Four of these ribs per robot, 6,000 a year, brace the wheel suspension's pivots, which stand outside the chassis on a seat beside the rib. Measured from the chassis web's outer face and the base plate's top, the rib reaches a 3 mm skirt 164.5 mm out that rises to 38 mm, and a moving suspension arm crosses above it between 63 and 83 mm out, with its underside 45 mm up and dipping by 3 mm. The pivot, 73 mm out, pushes up with as much as 6.5 kN, shared by two ribs, and all neighbours are welded to it.

The rib is a short cantilever, so its depth belongs at the web. Each takes 3.25 kN at 73 mm, or 237 N m. I cut it from 6 mm S355, 50 mm deep near the web. The lower corner is snipped by 6 mm to pass the weld there, which leaves 44 mm at the root: 237,000 / (6 x 44²/6) = 122 MPa, without any help from the base plate.

Under the suspension arm the top edge drops to 38 mm. That leaves 7 mm of air at rest and 4 mm at the end of the swing. Bending has fallen by then, so the lower section is no weaker. Outward it tapers to 30 mm and stays below the skirt's top edge. The changes of height have 30 mm radii. The part is flat and needs only the laser.

CAD program (build123d, mm):

```python
"""Outrigger. From the web to the skirt, along each end of a rocker's seat and under its arm.

x runs outward from the robot's middle, so the web's outer face lies at x = 237; y runs up from the base plate's top.
"""

from build123d import *

BODY_Y = 408
SKIRT_INSET = 3.5
SKIRT_T = 3
PLATE = 5
WEB_Y = 232
RIB_T = 6
RIB_H = 50
RIB_LOW = 38
ROCKER_Y = 310


def rounded(points):
    """A face through corners (x, y) or (x, y, radius)."""
    area = sum(a[0] * b[1] - b[0] * a[1] for a, b in zip(points, points[1:] + points[:1]))
    with BuildSketch() as shape:
        Polygon(*[p[:2] for p in (points if area > 0 else points[::-1])], align=None)
        for x, y, *radius in points:
            if radius:
                fillet(shape.vertices().sort_by_distance((x, y, 0))[0], radius[0])
    return shape.sketch


start, end = WEB_Y + PLATE, BODY_Y - SKIRT_INSET - SKIRT_T
with BuildPart() as outrigger:
    with BuildSketch():
        add(rounded([(start + 6, 0), (end - 6, 0), (end, 6), (end, RIB_LOW - 8), (ROCKER_Y + 20, RIB_LOW, 30), (ROCKER_Y - 20, RIB_LOW, 30), (start + 25, RIB_H, 30), (start, RIB_H), (start, 6)]))
    extrude(amount=RIB_T)

result = outrigger.part
```
